- Fixed half of a cabinet door hinge; four a cabinet, 4,000 a year.
- Datum: the pin's axis, at the hinge's mid-height.
- Pin: 6 mm across, upright, with 38.25 mm between its heads.
- The post's face, with its grounding foil on, is 6.1 mm to the side of the axis and runs from 3 to 25 mm behind it. It has M3 threads 14 mm behind the axis, 12 mm above and below mid-height.
- The door's knuckle turns on the pin at mid-height, 19 mm tall and 12.2 mm across. It rests on this part and carries the door's weight into it.
- At the end of its swing the door's leaf lands on this part 22 mm behind the axis, at 16 degrees to it.
- A 30 N push on the open door, 457 mm out and shared by two hinges, then gives 30 x 457 / 2 / 22 = 312 N there, and about as much pulling the pin off the post.
- It belongs to the door's ground path. Cleaned with alcohol.

This leaf is also the door's stop, and that load sets its thickness. The pin pulls with 312 N, 14 mm from the screws: 4,368 N mm. Between the countersinks 25 mm of width is left, so 3.04 mm sheet sees 4,368 / (25 x 3.04² / 6) = 113 MPa, against a yield of about 205. A 2 mm leaf would see 262 MPa and bend.

Stainless 304 carries the ground current and needs no plating. The blank is laser cut, then curled to an inside radius of 3.05 mm, about one thickness, which gives the pin 0.1 mm of play.

- **Height, 38 mm:** a 19.5 mm notch takes the door's knuckle with 0.25 mm above and below. It leaves two knuckles of 9.25 mm, so the pin is held on both sides.
- **Length, 25 mm from the axis:** the stop at 22 mm lands on the leaf, with the post behind it.
- **Countersunk holes:** at the stop the door's leaf is only 2.2 mm off over the screws, too little for a raised M3 head of 2.4 mm.

The part in build123d (millimetres):

```python
"""Post leaf."""

from build123d import *

M3_CLEAR = 3.4
SEAT_D = {3: 6.5, 4: 9.2}
LEAF_H = 38
LEAF_T = 3.04
LEAF_SCREW_Z = 12
KNUCKLE_R, KNUCKLE_H, KNUCKLE_PLAY, CURL, NOTCH = 3.05, 19, 0.25, 285, 6.5
POST_LEAF_L = 25
POST_LEAF_SCREW = 14


def span(x0, x1, y0, y1, r=0):
    """A rectangle between its limits."""
    with BuildSketch(mode=Mode.PRIVATE) as s, Locations(((x0 + x1) / 2, (y0 + y1) / 2)):
        RectangleRounded(abs(x1 - x0), abs(y1 - y0), r) if r else Rectangle(abs(x1 - x0), abs(y1 - y0))
    return s.sketch


def knuckle(way):
    """The section of a curl round the pin, from +x on, counter-clockwise (1) or clockwise (-1)."""
    with BuildSketch(mode=Mode.PRIVATE) as s:
        with BuildLine():
            CenterArc((0, 0), KNUCKLE_R + LEAF_T / 2, 0, way * CURL)
        trace(line_width=LEAF_T)
    return s.sketch


def outward(side, x, y, z):
    """A place at side * x whose z points to +x (side 1) or -x (side -1)."""
    return Location(Plane((side * x, y, z), x_dir=(0, side, 0), z_dir=(side, 0, 0)))


def inward(side, x, y, z):
    return outward(side, x, y, z) * Rot(0, 180, 0)


with BuildPart() as p:
    with BuildSketch():
        add([knuckle(-1), span(KNUCKLE_R, KNUCKLE_R + LEAF_T, 0, POST_LEAF_L)])
    extrude(amount=LEAF_H / 2, both=True)
    Box(2 * NOTCH, 2 * NOTCH, KNUCKLE_H + 2 * KNUCKLE_PLAY, mode=Mode.SUBTRACT)
    with Locations(inward(1, KNUCKLE_R, POST_LEAF_SCREW, 0)), GridLocations(0, 2 * LEAF_SCREW_Z, 1, 2):
        CounterSinkHole(M3_CLEAR / 2, SEAT_D[3] / 2, LEAF_T + 1, 90)

result = p.part
```
